Three discs side by side form a wheel that lifts 9.525 mm steel balls, 3.55 g each. This is the front one, through which balls enter at the bottom and roll out at the top. All radii are from the wheel's axis.

- Balls come and go through ports centred at 30.2 mm radius.
- The middle disc has eight 11.4 mm pockets at 31.1 mm radius, the rear one eight at 32.6 mm, each set starting at 0°. A ball at the top must roll forwards, and must never be pinched between the discs.
- The middle disc has gear teeth with roots at 40.0 mm, which must stay uncovered.
- The key is 8 × 3 mm, its width along 0°. A 6 × 3 mm tab at 33.2 mm radius and 202.5°, lying tangentially, lines up the discs.
- In front, the hub turns in an 11.4 mm hole; the disc takes end thrust round it.
- 3,000 a year, dry room.

At the top a ball rests on the pockets' inner edges, which lie at 25.4 mm in the middle disc and 26.9 mm in the rear one. To carry on that 1.5 mm step, this disc's edge must lie at 23.9 mm.

The outer edge is fixed by pinching. A ball needs 9.525 mm between it and the rear disc's 26.9 mm edge. An 11.4 mm pocket at 30.2 mm radius would leave 35.9 − 26.9 = 9.0 mm. A 12.6 mm pocket leaves 9.6 mm and gives the right inner edge too.

The disc is laser-cut from 3 mm MDF, 80 mm across, just inside the tooth roots. Five 6 mm spokes join the rim to a 13.6 mm boss, which overlaps the bearing hole by 1.1 mm all round and shares the thrust with the rim. The windows end at 22.7 mm radius, so 1.2 mm of wood is left under each pocket. Slots for key and tab have crush ribs, because sheet thickness varies.

The model, in CadQuery:

```python
"""Front disc."""

import cadquery as cq

T, SCATTER = 3, 0.2  # every wooden piece; MDF to EN 622-1 is that much thicker or thinner
GRIP = 0.08  # a slot is this much shorter than the key that is pressed into it
RIB_R, RIB_INSET = 1.5, 1.1  # a slot takes the thickest sheet, and crush ribs on its sides centre the thinnest
DISC_R = 40
POCKETS = 8
POCKET_R = (30.2, 31.1, 32.6)  # front to rear: the steps draw a ball in below and tip it out above, where they leave it no flat to rest on
POCKET_D = (12.6, 11.4, 11.4)  # the next ball waits below a pocket's middle, so that the rim lifts it back and can't pinch it
SPOKES, SPOKE_W, SPOKE_R, BOSS_R = 5, 6, 22.7, 6.8
KEY_STEPS = (8, 6, 4)  # width of the wheel key in the front, toothed and rear disc
ALIGN_W, ALIGN_R, ALIGN_ANGLE = 6, 33.2, 202.5


def key_slot(width, grip=GRIP):
    """The slot for a flat key or tab of that width: tight at its ends, with crush ribs and room for glue along its sides."""
    rib_xs = (RIB_INSET - width / 2, width / 2 - RIB_INSET) if width > 4 * RIB_INSET else (0,)
    ribs = (
        cq.Workplane("XY")
        .pushPoints([(x, side * ((T - SCATTER) / 2 + RIB_R)) for x in rib_xs for side in (1, -1)])
        .circle(RIB_R)
        .extrude(T)
    )
    return cq.Workplane("XY").rect(width - grip, T + SCATTER).extrude(T).cut(ribs)


layer = 0

spokes = (
    cq.Workplane("XY")
    .polarArray(SPOKE_R / 2, -90, 360, SPOKES)
    .box(SPOKE_R + 1, SPOKE_W, T, centered=(True, True, False))
)
window = cq.Workplane("XY").circle(SPOKE_R).circle(BOSS_R).extrude(T).cut(spokes)

align_slot = (
    key_slot(ALIGN_W)
    .rotate((0, 0, 0), (0, 0, 1), 90)
    .translate((ALIGN_R, 0, 0))
    .rotate((0, 0, 0), (0, 0, 1), ALIGN_ANGLE)
)

result = (
    cq.Workplane("XY")
    .circle(DISC_R)
    .polarArray(POCKET_R[layer], 0, 360, POCKETS)
    .circle(POCKET_D[layer] / 2)
    .extrude(T)
    .cut(window)
    .cut(key_slot(KEY_STEPS[layer]))
    .cut(align_slot)
)
```
